This is the robot vacuum's upper cover. Coordinates start on the floor under its centre, x rearward.

- Chassis: rim of radius 160 at z 21.4; screw posts, tops at z 57, at (−73, ±120), (14, ±140), (91, ±72.5).
- Bumper: covers the front back to x −5.5 and moves 4 mm rearward.
- Glass disc on top: 298 across, 2 thick.
- Scanner: head 58 across at x −64; its base screws on at (−94, ±30) and (−34, ±30), z 62.
- Scanner guard: four legs at (−82, ±28) and (−46, ±28), z 79. A person's foot puts 148 N on each.
- Main board: screw heads at z 42, on firm posts at (−113, ±44.5) and (−43, ±44.5).
- Bin: 242 wide, 68 high, leaves rearward. A sprung barb on its top, up to z 70.6, catches behind the rear rim until it is pressed down.
- Double key: 44 × 15 at x 9. Its board screws on at (27, ±16) and (−5, ±22), z 65.6; the status light is at x −7.5.
- Oval switch: 21 × 13, left side, x 32, z 47.

The fan blows out on the left; a speaker sits on the right. 50,000 a year.

A foot on the scanner guard is the hard case. The 2.2 mm deck alone would bend, so four pillars reach down to the main board's screw heads. The load's centre lies nearer the rear pair, which takes 70 %, 207 N each. A pillar's end has 24.7 mm², so its section sees 8 MPa, and ABS stands about 40. Its narrower seat on the screw head needs a trial.

ABS also gives a good white face. The shell is injection moulded, parted at the seam. Each side has a grille of nine slot rows, 1.4 mm high at 4 mm pitch, and needs its own slide.

The side walls begin at x 3, which leaves the bumper 8.5 mm for its 4 mm of travel. The rear rim stands 1.5 mm above the glass and guards its edge. A collar up to z 79 carries the guard's legs round a 61 mm hole for the head. The doorway ends at z 68.5, half a millimetre above the bin, which leaves the barb 2.1 mm of rim to catch on. Bosses under the deck take chassis, scanner and key board.

CAD program (CadQuery, mm):

```python
"""Top shell. Deck, rear rim and the two side walls with their grilles."""

import math
import cadquery as cq

DRAFT = 0.6
LARGE, SMALL = (2.9, 2.3, 3.2, 6.0), (2.2, 1.75, 2.5, 5.0)  # thread-forming screws: thread, pilot, clearance hole, boss
SIDES = (-1, 1)  # left, right
RADIUS = 160
SEAM_Z, SHOULDER_Z, RIM_Z, RIM_BEVEL, RIM_INSIDE = 21.4, 72.5, 77.5, 155.2, 154
DECK_Z, DECK_TOP, DECK_RADIUS, SKIRT_Z = 71.8, 74, 150, 64
NOSE_X, NOSE_RADIUS = 3, 7  # where the shell's side walls begin behind the bumper
BAND_Z = 68.5  # lower edge of the rim above the bin
GRILLE_Z, GRILLE_PITCH, GRILLE_ROWS, GRILLE_SLOT = 31, 4, 9, 1.4
GRILLE_COLUMNS = ((15, 42), (45, 57), (59.5, 68), (70.5, 76), (78.5, 82.5))
SWITCH_X, SWITCH_Z, SWITCH_SIZE, SWITCH_BEZEL = 32, 47, (21, 13), 0.7
KEY_X = 9
KEY_LENGTH = 44
KEY_WIDTH = 15
STATUS_X = -7.5
KEY_BOARD_Z = 64
KEY_SCREWS = [(x, s * y) for x, y in ((27, 16), (-5, 22)) for s in SIDES]
SCANNER_X = -64
COLLAR_HALF = 35
COLLAR_TOP = 79
TURRET_POSTS = [(SCANNER_X + a * 18, b * 28) for a in SIDES for b in SIDES]
HEAD_D = 58


def both(points):
    return [(x, s * y) for x, y in points for s in SIDES]


BOARD = 1.6
MAIN_BOARD_Z = 38
BOARD_SCREWS, PILLAR_Z = both([(-113, 44.5), (-43, 44.5)]), MAIN_BOARD_Z + BOARD + 2.4
SHELL_POSTS, POST_TOP = both([(-73, 120), (14, 140), (91, 72.5)]), 57
SCANNER_BASE_Z = 60
SCANNER_SCREWS = [(SCANNER_X + a * 30, b * 30) for a in SIDES for b in SIDES]
BIN_FRONT = 62
WING_X = 98
WING_TIP = 121
BIN_TOP = 66


def level(z):
    return cq.Workplane("XY", origin=(0, 0, z))


def discs(d, start, end, points=((0, 0),), draft=DRAFT):
    """Round prisms from start to end, narrowing by the draft."""
    return level(start).pushPoints(list(points)).circle(d / 2).extrude(end - start, taper=draft)


def blocks(x0, x1, y0, y1, start, end, sides=(1,)):
    """A rectangular prism from start to end, narrowing by the draft, on the sides named."""
    centres = [((x0 + x1) / 2, s * (y0 + y1) / 2) for s in sides]
    return level(start).pushPoints(centres).rect(x1 - x0, y1 - y0).extrude(end - start, taper=DRAFT)


def bosses(body, points, screw, root, top):
    """Screw bosses from root to top, with their pilot holes."""
    body = body.union(discs(screw[3] + abs(top - root) * 0.02, root, top, points))
    # drafted pilot holes, which have their size half way along the screw's grip
    return body.cut(discs(screw[1] + 0.08, top, root, points))


def spun(profile):
    """A (radius, z) profile turned about an upright axis."""
    return cq.Workplane("XZ").polyline(profile).close().revolve(360, (0, 0, 0), (0, 1, 0))


def plan(start, end, inset=0):
    """The shell behind the bumper, with its two rounded corners."""
    x, r, radius = NOSE_X + inset, NOSE_RADIUS - inset, RADIUS - inset
    corner_x = x + r
    corner_y = math.sqrt((radius - r) ** 2 - corner_x**2)
    k = radius / (radius - r)
    return (
        level(start)
        .moveTo(x, corner_y)
        .lineTo(x, -corner_y)
        .tangentArcPoint((k * corner_x, -k * corner_y), relative=False)
        .threePointArc((radius, 0), (k * corner_x, k * corner_y))
        .tangentArcPoint((x, corner_y), relative=False)
        .close()
        .extrude(end - start, taper=DRAFT)
    )


def squircle(half, start, end):
    """Four shallow arcs joined by rounded corners, round the scanner."""
    bend, r = half + 40, half - 13
    c = math.sqrt((bend - r) ** 2 / 2 - 400) - 20  # centre of a corner, in x and y
    angle = math.atan2(c, c + 40)
    p, q = bend * math.cos(angle) - 40, bend * math.sin(angle)
    m = c + r / math.sqrt(2)
    return (
        cq.Workplane("XY", origin=(SCANNER_X, 0, start))
        .moveTo(p, -q)
        .threePointArc((half, 0), (p, q))
        .threePointArc((m, m), (q, p))
        .threePointArc((0, half), (-q, p))
        .threePointArc((-m, m), (-p, q))
        .threePointArc((-half, 0), (-p, -q))
        .threePointArc((-m, -m), (-q, -p))
        .threePointArc((0, -half), (q, -p))
        .threePointArc((m, -m), (p, -q))
        .close()
        .extrude(end - start, taper=DRAFT)
    )


def grille(side):
    slots = cq.Workplane("XZ", origin=(0, side * 130, 0))
    for row in range(GRILLE_ROWS):
        z = GRILLE_Z + row * GRILLE_PITCH
        for column, (x0, x1) in enumerate(GRILLE_COLUMNS):
            if side < 0 and column == 0 and abs(z - SWITCH_Z) < 7:
                x1 = x0 + 3
            if side < 0 and column == 1 and abs(z - SWITCH_Z) < 7:
                x0 += 1
            slots = slots.moveTo((x0 + x1) / 2, z).rect(x1 - x0, GRILLE_SLOT)
    return slots.extrude(-side * 35).cut(level(0).circle(DECK_RADIUS + 2).extrude(80))


lean = (SHOULDER_Z - SEAM_Z) * math.tan(math.radians(DRAFT))
part = (
    plan(SEAM_Z, RIM_Z)
    .cut(spun([(RADIUS - lean + 1, SHOULDER_Z - 1.1), (RIM_BEVEL, RIM_Z), (RADIUS + 1, RIM_Z)]))
    .cut(spun([(0, DECK_TOP), (RIM_INSIDE - 0.4, DECK_TOP), (RIM_INSIDE, RIM_Z), (0, RIM_Z)]))
    .union(discs(2 * DECK_RADIUS, SKIRT_Z, DECK_TOP))
    .union(squircle(COLLAR_HALF, DECK_TOP, COLLAR_TOP))
    .cut(plan(SEAM_Z, DECK_Z, 2.3))
    .cut(discs(2 * DECK_RADIUS - 4, SEAM_Z, DECK_Z))
    .cut(discs(2 * DECK_RADIUS + 1.1, SEAM_Z, SKIRT_Z))
    .cut(squircle(COLLAR_HALF - 2, DECK_Z, COLLAR_TOP - 2))
    .cut(blocks(WING_X - 4, 200, -WING_TIP - 0.9, WING_TIP + 0.9, SEAM_Z, BAND_Z))  # the bin's doorway
)

# bosses and ribs under the deck
part = bosses(part, SHELL_POSTS, LARGE, DECK_Z, POST_TOP)
part = bosses(part, SCANNER_SCREWS, LARGE, DECK_Z, SCANNER_BASE_Z + 2)
part = bosses(part, KEY_SCREWS, SMALL, DECK_Z, KEY_BOARD_Z + BOARD)
part = (
    part.union(discs(7.4, DECK_Z, PILLAR_Z, BOARD_SCREWS))  # four pillars round the turret bear a foot's weight, on the heads of the main board's screws
    .cut(discs(3.8, PILLAR_Z, DECK_Z, BOARD_SCREWS))
    .union(blocks(BIN_FRONT + 2, 140, 58, 59.3, DECK_Z, BIN_TOP + 2.3, SIDES))
    .union(blocks(-125, 55, 74, 75.3, DECK_Z, DECK_Z - 3, SIDES))
    .union(blocks(44, 45.3, -74.5, 74.5, DECK_Z, DECK_Z - 3))
)

# openings for the turret, the key and the status light
part = (
    part.cut(discs(HEAD_D + 3, COLLAR_TOP - 3, COLLAR_TOP, [(SCANNER_X, 0)], draft=0))
    .cut(discs(SMALL[2], COLLAR_TOP - 3, COLLAR_TOP, TURRET_POSTS, draft=0))
    .cut(level(DECK_Z).center(KEY_X, 0).slot2D(KEY_LENGTH + 0.6, KEY_WIDTH + 0.6, 90).extrude(DECK_TOP - DECK_Z))
    .cut(discs(3, DECK_Z, DECK_TOP, [(STATUS_X, 0)], draft=0))
)

# the switch and the grilles in the side walls
part = part.cut(
    cq.Workplane("XZ", origin=(SWITCH_X, -145, SWITCH_Z))
    .slot2D(SWITCH_SIZE[0] - 2 * SWITCH_BEZEL, SWITCH_SIZE[1] - 2 * SWITCH_BEZEL)
    .extrude(20)
)
for side in SIDES:
    part = part.cut(grille(side))

result = part
```
